On each lifting carriage of a cable-drum machine, one piece joins the 190 mm square spindle housing, which lies crosswise, to a vertical neck 110 mm wide that belongs to the slide; housing and neck are 20 mm apart. Heights are from the spindle's axis: the neck runs from −55 to 470 mm, the housing from −95 to 95, and above it two 20 mm gussets, 250 mm over their outer faces, brace the joint up to 465 mm. The drum loads the spindle with 29.4 kN, 417 mm to one side of the neck's centreline, and a grease pipe with an 11.5 mm head must pass on that centreline at 220 mm; 60 a year, all welded and painted for indoor use.

The gap between housing and neck fixes the thickness at 20 mm, so the question is whether a plain plate is strong enough. The side load makes 29.4 kN × 0.417 m = 12.3 kN·m in the plate's own plane. Even if all of that crossed one level, a section 250 mm wide and 20 mm thick has 208,000 mm³, which gives 59 MPa. The spindle's axis also lies 105 mm behind the plate's middle, which makes 29.4 kN × 0.105 m = 3.1 kN·m across the plate's thickness. The gussets bring this to the plate along 370 mm of height, 60 mm outside the neck's edges. Even if one gusset took it all, its pull would peak at 6 × 3.1 kN·m / (370 mm)² = 136 N/mm, which bends the 20 mm plate there with 122 MPa. Added to the 59 MPa that is 181 MPa, and S235 of this thickness yields at 225 MPa. So S235 carries the load, with a modest margin, and it welds well; the plate is laser cut.

It is 250 mm wide so that each gusset stands on it flush with its edge. It runs from −55 to 470 mm, the neck's full length, so the neck can be welded along its whole height and spread the moment.

The one opening is a 14 mm hole for the grease pipe. It lies on the centreline, where bending in the plate's plane is least. Corners have a 5 mm radius.

CAD program (CadQuery, mm):

```python
"""Carriage plate."""

import cadquery as cq

COLUMN = 250
PLATE_T = 20
NUT_PORT_UP = 70
LONG_NIPPLE_HOLE = 14
SLIDE_ZS = (-55, 470)
TONGUE_Z = 150

result = (
    cq.Workplane("XY")
    .center(0, (SLIDE_ZS[0] + SLIDE_ZS[1]) / 2)
    .rect(COLUMN, SLIDE_ZS[1] - SLIDE_ZS[0])
    .extrude(PLATE_T)
    .edges("|Z")
    .fillet(5)
    .cut(
        cq.Workplane("XY")
        .center(0, TONGUE_Z + NUT_PORT_UP)
        .circle(LONG_NIPPLE_HOLE / 2)
        .extrude(PLATE_T)
    )
)
```
